Clamping screws on the robot's frame need a thread where the tube wall is too thin to give one. Two M8 screws, 56 mm apart, pass through 9 mm holes in the wall and press on what lies inside, with 7.5 kN each. The part takes that reaction on the outside of the wall.

It must suit two aluminium tubes: a sleeve 50.8 mm wide, 110 mm long and 2.8 mm thick, and a receiver 44.45 mm wide and 2.4 mm thick. The screw pair is centred on the sleeve's length. From wall to screw head there is 19 mm, and a 4 mm jam nut must also fit in there. The joint is outdoors and gets reset a few times in its life. 250 a year.

A 2.8 mm wall holds little more than two turns of M8, so the thread needs a thick pad. I saw it from 38.1 × 12.7 mm bar in 6061, which welds to both tubes. The width leaves 6 mm for a fillet weld on the sleeve and 3 mm on the receiver. At 90 mm long it stops 10 mm short of each sleeve end, for the weld there.

Counting only half the thread's height as metal, 7.5 kN shears π × 8 × 12.7 / 2 = 160 mm² with 47 MPa, which the weld-softened alloy still carries. With the jam nut, 12.7 mm leaves about 2 mm under the screw head for adjustment. The two holes are drilled and tapped after welding, so heat can't distort the threads and they line up with the wall's holes.

The model, in FreeCAD:

```python
"""Jack pad."""

import FreeCAD as App
import Part
from FreeCAD import Vector

SIDES = (-1, 1)
RIGHT = Vector(0, 1, 0)
PAD_W = 38.1
PAD_T = 12.7
PAD_L = 90
JACK_PITCH = 56


def drill(shape, d, length, *places, axis):
    """Cuts a hole that starts at each place and runs along axis."""
    return shape.cut([Part.makeCylinder(d / 2, length, place, axis) for place in places])


pad = Part.makeBox(PAD_W, PAD_T, PAD_L, Vector(-PAD_W / 2, 0, -PAD_L / 2))
pad = drill(pad, 8, PAD_T, *[Vector(0, 0, s * JACK_PITCH / 2) for s in SIDES], axis=RIGHT)

result = pad
Part.show(result)
```
